- Thirty thousand a year, three in each servo.
- It holds the end of a fixed gear pin in a glass-filled nylon housing and spreads the pin's load there.
- Pin: hardened steel, 2 mm, slid in by hand at assembly. It doesn't turn.
- Housing: blind hole of 4 mm, moulded to between 3.97 and 4.05 mm, at least 1.8 mm deep, with a 0.15 mm chamfer at its mouth, in a boss 6.2 mm across.
- Load: up to 105 N sideways at stall, in both directions.
- A greased steel or bronze gear turns on the pin and may rub on the bush's face.
- Beside one of the pins a wheel's teeth pass 0.65 mm below the housing's face, within 2.2 mm of the pin's axis.

Set 1.7 mm deep straight into the nylon, the pin would lose 0.15 mm to the hole's chamfer and press on about 2 × 1.55 mm, which is 105 / 3.1 = 34 MPa. A 4 mm shank of the same depth loses another 0.3 mm to its lead-in, and bears on 4 × 1.25 mm: 105 / 5 = 21 MPa, 38% less. The bush is therefore mainly a load spreader, turned from phosphor bronze because a gear may also rub on it.

The shank is knurled to 4.10 mm over its crests for a 4 mm hole, so that it bites into the nylon. A plain shank of 4.025 mm would sit 0.025 mm loose in the widest hole of 4.05 mm; the crests still bite by 0.05 mm there, and by 0.13 mm in the narrowest of 3.97 mm. The model draws the knurl as a plain cylinder over its crests. The shank's 1.7 mm length stays clear of the hole's floor.

A flange of 5 mm sets the depth and gives the gear a thrust face. It is 0.3 mm thick, which leaves 0.35 mm above the passing teeth.

The bore is reamed to 2.01 mm: the pin slides in by hand, yet has almost no play to add to the mesh. Wide chamfers at both mouths guide it in.

The model, in build123d:

```python
"""Pin bush. Spreads a pin's load in the nylon; z = 0 is the flange's thrust face.

The shank is knurled to bite in the nylon, and drawn plain at the size over its crests"""

from build123d import *

LEAD_IN = 0.3
EDGE = 0.1
BUSH_BORE = 2.01
PRESS = 0.1  # the knurl's oversize on the nominal hole, in diameter over its crests: it bites in the widest hole too
BUSH_D = 4
BUSH_L = 2
BUSH_FLANGE_D = 5
BUSH_FLANGE_T = 0.3


def turned(points):
    """Half section (radius, z) of a round piece, to be revolved about z."""
    with BuildSketch(Plane.XZ) as section:
        Polygon(*points, align=None)
    return section.sketch


def bore_section(d, z0, z1, edge=EDGE):
    """Half section of a through bore with both mouths chamfered."""
    r = d / 2
    return turned([(0, z0), (r + edge, z0), (r, z0 + edge), (r, z1 - edge), (r + edge, z1), (0, z1)])


r = (BUSH_D + PRESS) / 2
with BuildPart() as bush:
    revolve(turned([(0, 0), (BUSH_FLANGE_D / 2, 0), (BUSH_FLANGE_D / 2, BUSH_FLANGE_T), (r, BUSH_FLANGE_T), (r, BUSH_L - LEAD_IN), (r - EDGE, BUSH_L), (0, BUSH_L)]), Axis.Z)
    revolve(bore_section(BUSH_BORE, 0, BUSH_L, 2 * EDGE), Axis.Z, mode=Mode.SUBTRACT)

result = bush.part
```
